This bar joins an elbow to a disc of vacuum pins and carries the vacuum between them. Origin: where the elbow's axis meets the bar's centre line. The disc is at -x, and z points away from the elbow.

- Elbow, top face at z -5: M2 threads at x, y (-4.55, 2.65) and (4.55, -2.65). Dowels of 2.5 mm stand 2 mm out at (-4.55, -2.65) and (4.55, 2.65). A vacuum spigot at the centre is 4.1 mm across and 2 mm high.
- Disc, face at x -59: the same spigot at the centre. M2 screws reach in 4.5 mm at y, z (3.3, -3.3) and (-3.3, 3.3). A 1.5 mm key pin sits at (3.3, 3.3).
- Each spigot seals with an O-ring 4 x 1 mm.
- Load: 50 N sideways at x -87.
- Lifted on every stroke, so keep it light.
- Clean room, no paint. Yearly need: 200.

A square bar of aluminium 6061-T6, 10 x 10 x 66 mm, gives flat seats for both joints. The knock bends it with 50 × 82 = 4,100 N·mm at the first elbow screw. That is about 25 MPa on the full section and under 50 MPa where the screw and dowel holes cut it, so the bar can be hollow.

From the disc end I drill 4.2 mm, 48.5 mm deep; its mouth also serves as the spigot's socket. The same drill carried on over the elbow would break into the clamping screws' holes, which begin 1.55 mm from the centre line. There the passage shrinks to 1.6 mm, drilled from the other end and closed by an M2 screw plug. A 2 mm hole leads down to the elbow.

Both sockets have a recess 6.5 mm wide and 0.8 mm deep that squeezes the 1 mm O-ring. One elbow dowel enters a round hole and the other a slot, so small errors in spacing do not jam the joint.

The model, in build123d:

```python
"""Long bar."""

from math import radians, tan
from build123d import *

PITCH = {1.6: 0.35, 2: 0.4, 2.5: 0.45, 3: 0.5, 4: 0.7}  # ISO 261 coarse
CLEARANCE = {2: 2.2, 2.5: 2.7, 3: 3.2, 4: 4.3}  # ISO 273 fine
COUNTERBORE = {2: 4, 2.5: 4.8, 3: 5.8}
DRILL_POINT = 140
REAM_STOCK = 0.2
REAM_ROOM = 0.5
DOWEL_D = 2.5
DOWEL_ROOM = 2.3
DOWEL_MOUTH = 3
DOWEL_FIT = 2.52
DOWEL_FLOAT = 0.3  # the second dowel of a locating pair stands in a slot this much longer than wide
BAR = 10
BAR_L = 66
ELBOW_W = 14
ELBOW_STEP = 3
BAR_SCREW_X, JOINT_SCREW_Y, M2_SUNK = 4.55, 2.65, 2
SEAT_SCREW_X = 3
SOCKET_D = 4.2
SOCKET_DEPTH = 2.4
RECESS_D = 6.5
RECESS_DEPTH = 0.8
BAR_BORE_L, BAR_FINE_D, BAR_FINE_L, RISER_D = 48.5, 1.6, 18, 2
DISC_T = 5
DISC_SCREW, DISC_SUNK = 3.3, 1.5
KEY_D = 1.5
KEY_IN = 3.5
BAR_END = ELBOW_W / 2 - BAR_L
BAR_SCREWS = [(-BAR_SCREW_X, JOINT_SCREW_Y), (BAR_SCREW_X, -JOINT_SCREW_Y)]
SEAT_SCREWS = [(ELBOW_STEP / 2 + s * SEAT_SCREW_X, s * JOINT_SCREW_Y) for s in (-1, 1)]
BAR_DOWELS, SEAT_DOWELS = ([(x, -y) for x, y in screws] for screws in (BAR_SCREWS, SEAT_SCREWS))
DISC_SCREWS = [(s * DISC_SCREW, s * DISC_SCREW) for s in (-1, 1)]
DISC_KEY = (-DISC_SCREW, DISC_SCREW)
PX = (1, 0, 0)
NX = (-1, 0, 0)
PY = (0, 1, 0)
PZ = (0, 0, 1)
NZ = (0, 0, -1)
DOWN = (Align.CENTER, Align.CENTER, Align.MAX)


def facing(way, point, turn=0):
    """A place whose z points that way."""
    return Location(Plane(point, x_dir=PY if way[0] else PX, z_dir=way)) * Rot(0, 0, turn)


def on(way, points, frame=Location()):
    """Places for holes in a face that looks that way."""
    return Locations(*(frame * facing(way, p) for p in points))


def point_length(d):
    return d / 2 / tan(radians(DRILL_POINT / 2))


def tap_drill(size):
    return round(size - PITCH[size], 2)


def tap_drill_depth(size, thread):
    return round(thread + 1.5 * PITCH[size] + 0.1, 1)


def thread_depth(size, length, grip):
    """Tapped depth for a screw of that length through that grip."""
    return round(length - grip + 1.5 * PITCH[size] + 0.1, 1)


def flat_hole(d, depth):
    Cylinder(d / 2, depth, align=DOWN, mode=Mode.SUBTRACT)


def drilled(d, depth):
    flat_hole(d, depth)
    with Locations((0, 0, -depth)):
        Cone(0, d / 2, point_length(d), align=DOWN, mode=Mode.SUBTRACT)


def tapped(size, thread):
    flat_hole(size, thread)
    drilled(tap_drill(size), tap_drill_depth(size, thread))


def countersunk(d):
    Cone(0, d / 2, d / 2, align=DOWN, mode=Mode.SUBTRACT)


def counterbored(size, sunk, through):
    flat_hole(COUNTERBORE[size], sunk)
    flat_hole(CLEARANCE[size], through)


def dowel_hole(d, depth):
    flat_hole(d, depth)
    flat_hole(DOWEL_D - REAM_STOCK, depth + REAM_ROOM)
    countersunk(DOWEL_MOUTH)


def dowel_pair(way, points, depth, frame=Location()):
    """A reamed hole for the first dowel; for the second, a slot that points at it."""
    first, second = (Vector(p) for p in points)
    with on(way, [first], frame):
        dowel_hole(DOWEL_FIT, depth)
    with on(way, [second], frame):
        countersunk(DOWEL_MOUTH)
    with BuildSketch(frame * Location(Plane(second, x_dir=first - second, z_dir=way))) as slot:
        SlotCenterToCenter(DOWEL_FLOAT, DOWEL_FIT)
    extrude(slot.sketch, -depth, mode=Mode.SUBTRACT)


def block(x, y, z, mode=Mode.ADD):
    with Locations((min(x), min(y), min(z))):
        Box(abs(x[1] - x[0]), abs(y[1] - y[0]), abs(z[1] - z[0]), align=Align.MIN, mode=mode)


DISC_THREAD = thread_depth(2, 8, DISC_T - DISC_SUNK)
PLUG_THREAD = thread_depth(2, 3, 0)

with BuildPart() as bar:
    block((BAR_END, ELBOW_W / 2), (-BAR / 2, BAR / 2), (-BAR / 2, BAR / 2))
    with on(NX, [(BAR_END, 0, 0)]):
        drilled(SOCKET_D, BAR_BORE_L)
    with on(NZ, [(0, 0, -BAR / 2)]):
        flat_hole(SOCKET_D, SOCKET_DEPTH)
        drilled(RISER_D, BAR / 2)
    for way, point in ((NX, (BAR_END, 0, 0)), (NZ, (0, 0, -BAR / 2))):
        with on(way, [point]):
            flat_hole(RECESS_D, RECESS_DEPTH)
    with on(PX, [(ELBOW_W / 2, 0, 0)]):
        drilled(BAR_FINE_D, BAR_FINE_L)
        flat_hole(2, PLUG_THREAD)
    with on(PZ, [(x, y, BAR / 2) for x, y in BAR_SCREWS]):
        counterbored(2, M2_SUNK, BAR)
    dowel_pair(NZ, [(x, y, -BAR / 2) for x, y in BAR_DOWELS], DOWEL_ROOM)
    with on(NX, [(BAR_END, -u, v) for u, v in DISC_SCREWS]):
        tapped(2, DISC_THREAD)
    with on(NX, [(BAR_END, -DISC_KEY[0], DISC_KEY[1])]):
        flat_hole(KEY_D, KEY_IN)

result = bar.part
```
